Two painted steel skins meet in an upright seam near the front corner of a cabinet. Something has to back that seam from top to bottom, keep both edges flush and tie them to the frame.

- The frame's side rails, 40 high, lie at the top and bottom of an 864 mm tall frame. Taking their outer face as 0, the skins' inner face is at 43.5.
- The seam is 1 mm wide. Ahead of it the front skin is flat for 12 mm, then curves inward; behind it the side skin is free for 17 mm, up to a flange.
- Each skin needs at least 10 mm of flat land for a bonded lap.
- A person leaning on the seam at mid-height, 300 N, must not move it by 1 mm.
- Same part for the left and right side; 200 a year.
- Indoor, wiped with wet cloths.

The strip has to bridge 43.5 mm from rail to skin, so I fold a channel whose back is exactly that wide. One 28 mm leg lies on the rails for welding, the other behind the skins for bonding.

Of the 28 mm, 12 lie under the front skin. Behind the seam 15 remain, and the bend's 4 mm outside radius leaves 11 flat. Both laps have their 10 mm, and the flange is cleared by 2.

In 2 mm DC01 the section has about 56,000 mm⁴ against a push. Over the 784 mm between rails, 300 N bends it by 300 × 784³ / (48 × 210,000 × 56,000) = 0.26 mm, and the bonded skins keep it from twisting. A flat bar would need far more steel for that.

It runs the frame's full 864 mm and has no holes, so it fits either side when turned over. The cut edges are broken 0.3 before folding, for the hands that fit it and for the coating.

CAD program (CadQuery, mm):

```python
"""Joint strip. Front and side skin lap on it, and are bonded to it.
Origin: the middle of the back's outer face, at mid-height. The legs point forward along y; the rails' outer face is at x = 21.75, the skins' inner face at x = -21.75."""

import cadquery as cq

COUNTER = 930  # counter above the floor
WIDTH = 1130
TOP_T = 12
BACKER_T = 15
SKIN_T, SKIN_BOTTOM, SKIN_GAP = 1.5, 35, 1
EDGE_BREAK = 0.3  # brushed onto the cut edges that a hand meets, before bending and coating
BACKER_Z = COUNTER - TOP_T - BACKER_T
SKIN_TOP = BACKER_Z - SKIN_GAP
UPRIGHT_T = 2
JOINT_STRIP_W = 28
TUBE = 40
POST_X = 500
FRAME_BOTTOM, FRAME_TOP = SKIN_BOTTOM + SKIN_T, SKIN_TOP - SKIN_T


def channel(t, width, height, length):
    """A U that stands on its back, with these outside sizes."""
    inside = (
        cq.Workplane("XY")
        .box(width - 2 * t, height, length, centered=(True, False, True))
        .edges("|Z and <Y")
        .fillet(t)
        .translate((0, t, 0))
    )
    return (
        cq.Workplane("XY")
        .box(width, height, length, centered=(True, False, True))
        .edges("|Z and <Y")
        .fillet(2 * t)
        .cut(inside)
    )


UPRIGHT_D = WIDTH / 2 - SKIN_T - POST_X - TUBE / 2

# The outline is chamfered on both sides of the sheet; the short edges across its thickness stay sharp.
result = (
    channel(UPRIGHT_T, UPRIGHT_D, JOINT_STRIP_W, FRAME_TOP - FRAME_BOTTOM)
    .faces("<Z or >Z or >Y")
    .edges("not (|X and >Y)")
    .chamfer(EDGE_BREAK)
)
```
